Please design the top plate of a robot's wrist housing. It joins the neck above to two side plates that carry the tool's pivot.

Coordinates: x from the housing's middle, y from the arm assembly's datum plane.
- Neck: aluminium tube 130 x 80 x 6 mm, welded on top, axis at x = 0, y = 120. Hoses come down through it.
- Side plates: 15 mm thick, inner faces at x = ±82, spanning y = 55 to 210. Each has 6.6 mm holes at y = 82.5, 132.5 and 182.5 for M6 x 25 screws, and 6.02 mm pin holes at y = 107.5 and 157.5, all on one level.
- The side plates come off for service.
- Run into the end stop with the tool hanging down: 820 N m about x, shared by both sides.

Keep it light. 60 robots a year, one each.

The plate fills the space between the sides, 164 x 155 mm. Its thickness follows from its edges: M6 threads and 6 mm pins go in edgewise, and 15 mm leaves 4.5 mm of metal above and below them.

I take 6061 plate, because it is light and welds to the neck. The outline is laser-cut, with 1 mm to spare on each of the two edges that meet the side plates. After welding, these edges are milled square and to 164 mm, and then their holes are drilled and reamed, so that distortion doesn't reach the pivot. The holes alone wouldn't do: the side plates stand as true as the edges that they're clamped to.

Each edge gets three M6 threads, 14 mm deep, and two pins pressed 50 mm apart. The screws clamp and the pins locate. At the end stop, friction at the outer screws takes about 135 of the 410 N m a side, so a pin sees 275/0.05 = 5.5 kN, or 195 MPa of shear. That leaves a plain steel pin little in reserve.

An opening of 100 x 50 mm under the neck lets the hoses through and keeps the tube's wall on solid plate.

The part in build123d (millimetres):

```python
"""Wrist roof."""

from build123d import *

PITCH = {3: 0.5, 4: 0.7, 5: 0.8, 6: 1, 8: 1.25, 10: 1.5, 12: 1.75, 16: 2, 20: 2.5}
PRESS = -0.02
GUIDE_30 = dict(w=28, h=26, m=8, pitch=80, bore=14, sunk=12, top=45, wide=60, long=97, block_m=8, holes=(40, 40), thread=10)
MAST = (150, 70)
MAST_FACE = MAST[1] / 2
ARM = (130, 80, 6, 6)
ARM_FRONT = MAST_FACE + GUIDE_30["top"]
ARM_Y = ARM_FRONT + ARM[1] / 2
WRIST_X = 82
WRIST_T = 15
WRIST_Y = (55, 210)
WRIST_TOP = 415
WRIST_BAR = (135, 190)
CUT = Mode.SUBTRACT
SKETCH_PLANE = {"x": Plane.YZ, "y": Plane.XZ, "z": Plane.XY}


def point(axis, level, u, v):
    """u and v are the other two coordinates, in the order x, y, z."""
    return {"x": (level, u, v), "y": (u, level, v), "z": (u, v, level)}[axis]


def on(side, level, spots):
    """Places on a face that looks toward side ("+z", "-y"), with their z out of the face."""
    way = point(side[1], 1 if side[0] == "+" else -1, 0, 0)
    return [Plane(point(side[1], level, *spot), z_dir=way).location for spot in spots]


def grid(us, vs):
    return [(u, v) for u in us for v in vs]


def pair(half, middle=0):
    return (middle - half, middle + half)


def row(count, pitch, middle=0):
    return [middle + (k - (count - 1) / 2) * pitch for k in range(count)]


def rectangle(us, vs, r=0):
    return [(us[0], vs[0], r), (us[1], vs[0], r), (us[1], vs[1], r), (us[0], vs[1], r)]


def centred(size, r=0, centre=(0, 0)):
    return rectangle(pair(size[0] / 2, centre[0]), pair(size[1] / 2, centre[1]), r)


def outline(corners):
    """A sketch through (u, v) or (u, v, radius) corners."""
    with BuildSketch() as sketch:
        Polygon(*[c[:2] for c in corners], align=None)
        for u, v, r in [c for c in corners if len(c) == 3 and c[2]]:
            fillet(sketch.vertices().sort_by_distance((u, v, 0))[0], r)
    return sketch.sketch


def prism(axis, span, shape, mode=Mode.ADD):
    """Extrudes corners or a sketch along an axis, between two levels."""
    sketch = outline(shape) if isinstance(shape, list) else shape
    extrude(Pos(point(axis, span[0], 0, 0)) * (SKETCH_PLANE[axis] * sketch), span[1] - span[0], dir=point(axis, 1, 0, 0), mode=mode)


def boss(places, d, span, mode=Mode.ADD):
    with Locations(*[p * Pos(0, 0, sum(span) / 2) for p in places]):
        Cylinder(d / 2, abs(span[1] - span[0]), mode=mode)


def drill(places, d, depth, below=0):
    boss(places, d, (-below - depth, -below), CUT)


def tap(places, m, depth, below=0, blind=False):
    drill(places, m, depth, below)
    if blind:
        drill(places, m - PITCH[m], 3 * PITCH[m], below + depth)


def dowel_hole(places, d, fit, depth):
    drill(places, d + fit, depth)


WRIST_OUT = WRIST_X + WRIST_T
WRIST_BAR_Y = (WRIST_Y[0] + 10, WRIST_Y[1] - 10)
WRIST_SPOTS = grid(row(3, 50, sum(WRIST_Y) / 2), [WRIST_TOP - WRIST_T / 2]) + grid(WRIST_BAR_Y, pair(15, sum(WRIST_BAR) / 2))
WRIST_SCREWS = {side: on(face, side * WRIST_OUT, WRIST_SPOTS) for side, face in ((-1, "-x"), (1, "+x"))}
WRIST_PINS = {side: on(face, side * WRIST_X, grid(pair(25, sum(WRIST_Y) / 2), [WRIST_TOP - WRIST_T / 2])) for side, face in ((-1, "-x"), (1, "+x"))}

with BuildPart() as p:
    zs = (WRIST_TOP - WRIST_T, WRIST_TOP)
    prism("z", zs, rectangle(pair(WRIST_X), WRIST_Y))
    prism("z", zs, centred((100, 50), 15, (0, ARM_Y)), CUT)
    tap(WRIST_SCREWS[-1][:3] + WRIST_SCREWS[1][:3], 6, 14, WRIST_T, blind=True)
    dowel_hole(WRIST_PINS[-1] + WRIST_PINS[1], 6, PRESS, 10)

result = p.part
```
